Two stainless steel vacuum flanges of about 150 HV, baked for days at 220 °C, need a single-use seal between them, 20,000 a year. Measured from the common axis and each flange face, the seal sits in facing recesses 82.5 mm across and 1.2 mm deep, where it must go in by hand and centre the second flange, and is bitten by an outward-sloping knife edge on a 77.2 mm circle whose tip lies 0.65 mm below the face; its inner edge should lie within 1 mm of the 63.5 mm pipe bore. The bolts press the knives together with 100 kN, expected to sink each one 0.3 to 0.4 mm, after which the flange faces must still be apart so that the joint can be retightened, and the inside sees ultra-high vacuum and hydrogen.

Days at 220 °C under vacuum rule out rubber, so the seal is a solid flat ring of oxygen-free copper. It expands like the steel, holds no oxide for hydrogen to attack, and at quarter hard, 60 to 90 HV, yields before the knife edges do.

The tips are 1.3 mm apart with the flanges closed. A thickness of 2.2 mm leaves a gap of 0.1 to 0.3 mm at the expected bite; 2.0 mm could leave none.

The outside is 82.4 ± 0.05 mm, for 0.1 mm of play in the recess, so the wall soon stops copper pushed outward. The 63.6 mm bore lies almost level with the pipe. The knife then lands 2.6 mm from the outer wall and 6.8 mm from the bore, on flat metal.

At this volume a compound die blanks both circles in one stroke from bright rolled strip, whose faces become the sealing faces. Tumbling breaks all four edges by 0.1 mm, which removes burrs and eases the ring into the recess.

The part in OpenSCAD (millimetres):

```openscad
// Gasket. A solid flat ring, alike on both sides.

$fn = 180;

outside_d = 82.4;  // centres in the 82.5 recess of a CF63 flange, ISO 3669
bore_d = 63.6;  // clear bore of a CF63 line
thickness = 2.2;  // a CF63 knife edge bites into each face on a circle of 77.2
edge_break = 0.1;  // on all four edges

module ring_profile() {
    translate([bore_d / 2, 0])
        polygon([
            [edge_break, 0],
            [(outside_d - bore_d) / 2 - edge_break, 0],
            [(outside_d - bore_d) / 2, edge_break],
            [(outside_d - bore_d) / 2, thickness - edge_break],
            [(outside_d - bore_d) / 2 - edge_break, thickness],
            [edge_break, thickness],
            [0, thickness - edge_break],
            [0, edge_break]
        ]);
}

module gasket() {
    rotate_extrude()
        ring_profile();
}

gasket();
```
